This part joins a rubber suction cup to a robot's vacuum pipe and carries the whole lift: 226 N at 90 kPa.

Take the underside of the bead inside the cup's collar as height 0, up positive.
- Collar: bore 43 mm, top at 3.2, mouth 46 mm. Below the bead is a groove 47 mm across, down to −2.2. The collar must be pushed on by hand.
- Boss in the cup's centre: 22 mm across, top at 3.2, with a 15 mm air hole. It must stay free.
- Two-piece clamp ring, closed from the sides at any angle: bore 47.2 mm, with an inner groove 50.6 mm across, 1.2 mm high at its bottom, centred at 6.2, with 10° flanks. The ring's top is at 9.5.
- Filter washer: 18.5 mm outside, 14 mm bore, 2 mm thick, between boss and port.
- Pipe: male 1/8 NPT, on the axis from above, tightened with a 25 mm open spanner.

Keep it under 60 g and no higher than 26. We need 8,000 a year.

The 60 g limit rules out steel: 17.3 cm³ weighs 136 g in steel and 47 g in 6061-T6. It is turned from bar, with a milled hexagon, and anodised.

The foot is 45.8 mm across, so it enters the 46 mm mouth, and it is 1 mm thick to snap into the groove. It stands 1.2 mm out from the 43.4 mm spigot. 226 N around that spigot is 1.7 N/mm; at the full 1.2 mm lever it bends the foot with 12 MPa, which is little for this alloy. The spigot is 0.4 mm over the collar's bore, so the rubber seals on it.

A round flange, 50 mm across with 10° flanks, sits in the ring's groove at any angle. The recess is 22.6 mm wide and clears the boss. Above it, an 18.2 mm seat grips the filter's rim, and a 0.5 mm space lets the whole mesh draw.

The port is a straight 1/8 NPSF thread, 10.7 mm long, from the top down through a hexagon 7 mm high.

The model, in CadQuery:

```python
"""Fitting. Heights count from the foot's underside, which lies at -1.1 in the brief.

HEIGHT, COLLAR_Z, GROOVE_TOP and FOOT_Z count from the cup's lip, 33.8 below the brief's 0.
"""

import math
import cadquery as cq

HEIGHT = 50.3  # lip to port face
COLLAR_BORE = 43
COLLAR_Z = 37
COLLAR_MOUTH_D = 46  # wider than the fitting's foot
GROOVE_TOP = 33.8
BOSS_D = 22
FOOT_H = 1
FOOT_Z = GROOVE_TOP - 0.1 - FOOT_H
FITTING_H = HEIGHT - FOOT_Z
HEX_AF = 25  # for a 25 mm spanner
HEX_CORNER_R = HEX_AF / math.sqrt(3)
HEX_H = 7
HEX_CHAMFER = 30
HEX_ROOT_R = 0.5
DISC_D = 44.8
DISC_R = 0.4
DISC_TOP = FITTING_H - HEX_H
FLANGE_D = 50  # runs all round in the ring's groove, so the ring shuts at any angle
FLANGE_T = 1  # at its edge
FLANGE_Z = 6.8
FLANGE_TOP = FLANGE_Z + FLANGE_T
FLANK = 10  # degrees, on the flange and inside the ring: lead-in and draft
FLANK_SLOPE = math.tan(math.radians(FLANK))
SPIGOT_D = COLLAR_BORE + 0.4  # stretches the collar
SPIGOT_H = FLANGE_Z - (FLANGE_D - SPIGOT_D) / 2 * FLANK_SLOPE
DISC_Z = FLANGE_TOP + (FLANGE_D - DISC_D) / 2 * FLANK_SLOPE
FOOT_D = COLLAR_MOUTH_D - 0.2  # snaps under the collar's bead
FOOT_LEAD = 0.7
FOOT_R = 0.15
LEAD = 30  # degrees from the axis, on the foot and the filter's seat
LEAD_SLOPE = math.tan(math.radians(LEAD))
NOSE_D = FOOT_D - 2 * FOOT_LEAD * LEAD_SLOPE
RECESS_D = BOSS_D + 0.6  # clears the boss, so the vacuum holds the whole neck on
RECESS_Z = COLLAR_Z + 0.1 - FOOT_Z
RECESS_LEAD = 0.6
EDGE = 0.3
PORT_D = 10.05  # 1/8-27 NPSF, ASME B1.20.3: the flat roots of the Dryseal form at a pitch diameter of 9.44
PORT_SINK_D = 10.3
FILTER_D = 18.5
FILTER_BORE = 14
FILTER_T = 2
SEAT_D = FILTER_D - 0.3
SEAT_LEAD = 0.6
SEAT_MOUTH_D = SEAT_D + 2 * SEAT_LEAD * LEAD_SLOPE
SEAT_Z = RECESS_Z + FILTER_T
PLENUM_D = FILTER_BORE  # lets the whole mesh draw air
PLENUM_H = 0.5
PORT_Z = SEAT_Z + PLENUM_H
CHAMFER_SLOPE = math.tan(math.radians(HEX_CHAMFER))


def corners(low, high):
    """Selects the sketch's vertices at these two points, one above the other."""
    return cq.selectors.BoxSelector(
        (low[0] - 0.05, low[1] - 0.05, -1), (high[0] + 0.05, high[1] + 0.05, 1)
    )


# Foot, spigot, flange and disc
foot = [(FOOT_D / 2, FOOT_LEAD), (FOOT_D / 2, FOOT_H)]
flange = [(FLANGE_D / 2, FLANGE_Z), (FLANGE_D / 2, FLANGE_TOP)]
disc = [(DISC_D / 2, DISC_Z), (DISC_D / 2, DISC_TOP)]
section = (
    cq.Sketch()
    .polygon([
        (0, 0), (NOSE_D / 2, 0), *foot, (SPIGOT_D / 2, FOOT_H), (SPIGOT_D / 2, SPIGOT_H),
        *flange, *disc, (0, DISC_TOP), (0, 0),
    ])
    .vertices(corners(*foot)).fillet(FOOT_R).reset()
    .vertices(corners(*flange)).chamfer(EDGE).reset()
    .vertices(corners(*disc)).fillet(DISC_R).reset()
)
fitting = cq.Workplane("XZ").placeSketch(section).revolve(360, (0, 0, 0), (0, 1, 0))

# Hexagon, with a fillet at its root and a cone over its corners
hexagon = cq.Workplane("XY", origin=(0, 0, DISC_TOP)).polygon(6, 2 * HEX_CORNER_R).extrude(HEX_H)
fitting = fitting.union(hexagon).edges("%LINE and #Z").edges(">>Z[-2]").fillet(HEX_ROOT_R)
reach = (DISC_D - HEX_AF) / 2
cone = (
    cq.Workplane("XZ")
    .polyline([
        (HEX_AF / 2, FITTING_H),
        (DISC_D / 2, FITTING_H - reach * CHAMFER_SLOPE),
        (DISC_D / 2, FITTING_H),
    ])
    .close()
    .revolve(360, (0, 0, 0), (0, 1, 0))
)

# Air way: recess for the boss, seat for the filter, plenum and port
air_way = (
    cq.Workplane("XZ")
    .polyline([
        (0, 0), (RECESS_D / 2 + RECESS_LEAD, 0), (RECESS_D / 2, RECESS_LEAD), (RECESS_D / 2, RECESS_Z),
        (SEAT_MOUTH_D / 2, RECESS_Z), (SEAT_D / 2, RECESS_Z + SEAT_LEAD), (SEAT_D / 2, SEAT_Z), (PLENUM_D / 2, SEAT_Z),
        (PLENUM_D / 2, PORT_Z), (PORT_D / 2, PORT_Z), (PORT_D / 2, FITTING_H - (PORT_SINK_D - PORT_D) / 2),
        (PORT_SINK_D / 2, FITTING_H), (0, FITTING_H),
    ])
    .close()
    .revolve(360, (0, 0, 0), (0, 1, 0))
)

result = fitting.cut(cone).cut(air_way)
```
